Job: close the top of a stand's leg and carry one corner of a heavy laminated table top. Four of these support one top, so their upper faces must end up in one plane after welding.

Datum is the leg's axis. The leg is a square steel tube, 152.4 mm outside, welded to the underside. The table top has four M10 threads on a 194 mm square, open downwards. A screw may enter them by 18 mm at most, because a rubber layer lies behind. Two 127 mm wide rails leave the leg's inner faces, flush with its outer faces; their tops lie 20.8 mm below the table top's underside.

Load: 7 kN downwards. Before the top goes on, the bare stand, about 220 kg, is craned by its four corners. Yearly need: 160.

Welding pulls the four corners out of plane, so this plate starts thicker than it ends. It is laser cut from S235, welded on, and faced with the other three in one set-up to 12.7 mm. The screw holes are drilled in the same set-up, so the pattern matches the top.

At 228.6 mm square, the plate reaches far enough past the leg for screws on the 194 mm square. All four holes miss the rails, so a key gets in from below. They are countersunk for M10: a 30 mm screw then lies flush and enters the top by 17.3 mm, inside the 18 mm limit.

An M16 thread in the centre takes a lifting eye. It opens into the hollow leg, so the eye's shank can run through. The corners are rounded to 6 mm.

The part in OpenSCAD (millimetres):

```openscad
// Cap plate.

$fn = 96;

FOOT = 228.6;
FOOT_T = 12.7;
FOOT_R = 6;
FOOT_BOLT = 97;
CLEARANCE = 11;  // M10, ISO 273, medium
FLAT_HEAD = 2.24;
CORNERS = [[-1, -1], [1, -1], [1, 1], [-1, 1]];
eps = 0.01;

function grid(l, w) = [for (s = CORNERS) [s.x * l / 2, s.y * w / 2]];

// A hole through the plate, from its underside up.
module drill(places, d, depth) {
    for (p = places)
        translate([p.x, p.y, -eps])
            cylinder(d = d, h = depth + 2 * eps);
}

// The seat and clearance hole of an ISO 10642 screw.
module countersink(places, d, depth) {
    drill(places, CLEARANCE, depth);
    for (p = places)
        translate([p.x, p.y, -eps])
            cylinder(r1 = FLAT_HEAD * d / 2 + eps, r2 = d / 2, h = (FLAT_HEAD - 1) * d / 2 + eps);
}

difference() {
    linear_extrude(FOOT_T)
        offset(r = FOOT_R)
            square(FOOT - 2 * FOOT_R, center = true);
    countersink(grid(2 * FOOT_BOLT, 2 * FOOT_BOLT), 10, FOOT_T);
    drill([[0, 0]], 16, FOOT_T);  // M16 for a lifting eye
}
```
